Ten times a year we need the lower half of an electronics housing that keeps hose water out of a survey robot. With the origin on the deck at the centre of a heat-conducting block, y to the rear and z up, the block has a flange of 122 x 56 up to z = 7 and a boss of 108 x 40 that must enter the housing; two boards, each with four holes at 92 x 68, lie at x = ±52 with their undersides at z = 18; and a cover 236 wide and 109 deep, its front edge at y = -65 and its front corners cut off by 37, closes on a foam seal at z = 46. Three 3 mm lamps look forward, three cables leave at the rear in grommets for 12 mm holes, and the room ends at a handle at y = -93 and a case at y = 81. The case takes one of the cables at x = 30.5, z = 25. The deck is 12 thick, with 4.5 mm holes at x = ±45, y = -51 and 61; under the housing's front it is only 124 wide, which leaves room for screws beside it. The cover takes screws from below at x = ±71, y = -57, and from above at x = ±80, y = 52.

Bosses, posts and cable holes on one thin shell suit powder printing, and ten a year would never repay a mould. PA12 is sintered and painted.

The tray is 246 x 141, with 3 mm walls. Its floor lies on the block's flange at z = 7, and a window of 109 x 41 lets the boss through; sealant on the flange closes the joint. Eight bosses carry the boards.

The top is a 3 mm roof with an opening to the cover's inner outline, so the seal has a flat ledge all round. Behind the cover the roof runs on over the cable space.

No screw may open a way for water. Four feet take tapping screws from under the deck in blind holes. The front cover screws rise through closed posts, and the rear ones sit outside the seal.

CAD program (CadQuery, mm):

```python
"""Housing tray. Its y counts from the tray's front face, and the deck's top is at z = 207: the brief's origin, under the heat bridge (the heat-conducting block), is (0, 65, 207) here."""

import cadquery as cq

POWER_BOARD = (100, 76)
DECK_Z = 195
DECK_T = 12
DECK_TOP = DECK_Z + DECK_T
TRAY_X = 123
TRAY_L = 141
TRAY_Z = 214
SEAM_Z = 253
COVER_X, COVER_L, COVER_CORNER, SHELL = 118, 109, 37, 3
LED_X = (-96, -79, -62)
LED_Z = 225
BOARD_X, BOARD_Y, BOSS_TOP = 52, 65, 225
COVER_GRIP = 6
BRIDGE_BOSS = (108, 40)
CASE_X = 16
CASE_W = 29


def both(points):
    """The points and their mirror images."""
    return [(s * x, y) for x, y in points for s in (1, -1)]


def corners(x, y, about=(0, 0)):
    return [(about[0] + u, about[1] + v) for u, v in both([(x, y), (x, -y)])]


TRAY_FEET, COVER_POSTS, COVER_TABS = both([(45, 14), (45, 126)]), both([(71, 8)]), both([(80, COVER_L + 8)])
BOARD_SCREWS = corners(POWER_BOARD[0] / 2 - 4, POWER_BOARD[1] / 2 - 4)


def rounds(points, d, start, end):
    """Upright cylinders at the points, from one level to another."""
    return cq.Workplane("XY", origin=(0, 0, start)).pushPoints(points).circle(d / 2).extrude(end - start)


def block(width, length, r, y, start, end):
    """An upright block with rounded corners, centred on (0, y)."""
    return (
        cq.Workplane("XY", origin=(0, y, start))
        .box(width, length, end - start, centered=(True, True, False))
        .edges("|Z")
        .fillet(r)
    )


def cover_plan(inset):
    """Plan of the housing's cover; y counts from its front face."""
    x, cut = COVER_X - inset, COVER_CORNER - 0.6 * inset
    half = [(x - cut, inset), (x, inset + cut), (x, COVER_L - inset)]
    points = half + [(-px, py) for px, py in reversed(half)]
    return cq.Sketch().polygon(points + points[:1]).vertices().fillet(8 - inset)


TRAY_HOLES = both([(52, 238)]) + [(CASE_X + CASE_W / 2, 232)]  # cable ways in the rear wall

boards = [p for s in (1, -1) for p in corners(*BOARD_SCREWS[0], (s * BOARD_X, BOARD_Y))]

tray = (
    block(2 * TRAY_X, TRAY_L, 9, TRAY_L / 2, TRAY_Z, SEAM_Z)
    .faces("<Z").edges().fillet(3)
    .faces(">Z").edges().fillet(1)
)
tray = tray.cut(block(2 * (TRAY_X - SHELL), TRAY_L - 2 * SHELL, 6, TRAY_L / 2, TRAY_Z + SHELL, SEAM_Z - SHELL))
tray = tray.cut(cq.Workplane("XY", origin=(0, 0, SEAM_Z - SHELL)).placeSketch(cover_plan(SHELL)).extrude(SHELL))
tray = tray.cut(block(BRIDGE_BOSS[0] + 1, BRIDGE_BOSS[1] + 1, 3.5, BOARD_Y, TRAY_Z, TRAY_Z + SHELL))  # window for the heat bridge

tray = (
    tray
    .union(rounds(TRAY_FEET, 14, DECK_TOP, BOSS_TOP + 1))
    .cut(rounds(TRAY_FEET, 3.4, DECK_TOP, BOSS_TOP - 1))
    .union(rounds(boards, 7, TRAY_Z + SHELL, BOSS_TOP))
    .cut(rounds(boards, 2.3, BOSS_TOP - 8.6, BOSS_TOP))
    .union(rounds(COVER_POSTS, 11, TRAY_Z + SHELL, SEAM_Z))
    .union(rounds(COVER_TABS, 9, SEAM_Z - 10, SEAM_Z - 1))
    .cut(rounds(COVER_TABS, 2.3, SEAM_Z - 8, SEAM_Z))
    .cut(rounds(COVER_POSTS, 7, TRAY_Z, SEAM_Z - COVER_GRIP))
    .cut(rounds(COVER_POSTS, 3.4, TRAY_Z, SEAM_Z))
)

leds = [(x, LED_Z) for x in LED_X]
tray = tray.cut(cq.Workplane("XZ").pushPoints(leds).circle(3.2 / 2).extrude(-SHELL))
tray = tray.cut(cq.Workplane("XZ").pushPoints(leds).slot2D(8, 3.6).extrude(-1))
tray = tray.cut(cq.Workplane("XZ", origin=(0, TRAY_L, 0)).pushPoints(TRAY_HOLES).circle(12 / 2).extrude(SHELL))

result = tray
```
